- Two of these hold a micro servo upright in a notch in a circuit board's front edge.
- Datum: the middle of the servo's case, measured along its length.
- The undersides of the servo's lugs are 8 mm above the board. Each lug is 2 mm thick with a 2 mm hole at 14 mm from the datum, and ends at 16.2 mm.
- The case ends at 11.4 mm and the notch at 11.6 mm.
- The 1.6 mm board has a 2.8 mm hole under each lug hole.
- Load: the servo's stall torque of 0.08 N m, which is 2.9 N sideways at each lug.
- Quantity: 10,000 a year.

The piece only has to keep 8 mm between board and lug while a screw pulls the two together, so a length of brass tube with square ends does it. Sawing and tumbling are the only work.

The room decides the diameter. At 4 mm the tube reaches from 12 to 16 mm from the case's middle. That keeps it fully on the board beside the notch, 0.6 mm off the case and wholly under the lug.

The 3 mm bore passes a 2.6 mm tapping screw from below with 0.2 mm a side. A screw 16 mm long goes through board, tube and lug, 1.6 + 8 + 2 = 11.6 mm, and cuts its thread in the lug's 2 mm hole.

The part in build123d (millimetres):

```python
"""Tube spacer. The origin is on its axis, 14 mm from the middle of the servo's case, and z = 0 is the board's top."""

from build123d import *

TUBE_D, TUBE_BORE, TUBE_L = 4, 3, 8
LOW = (Align.CENTER, Align.CENTER, Align.MIN)

with BuildPart() as tube:
    Cylinder(TUBE_D / 2, TUBE_L, align=LOW)
    Hole(TUBE_BORE / 2)

result = tube.part
```
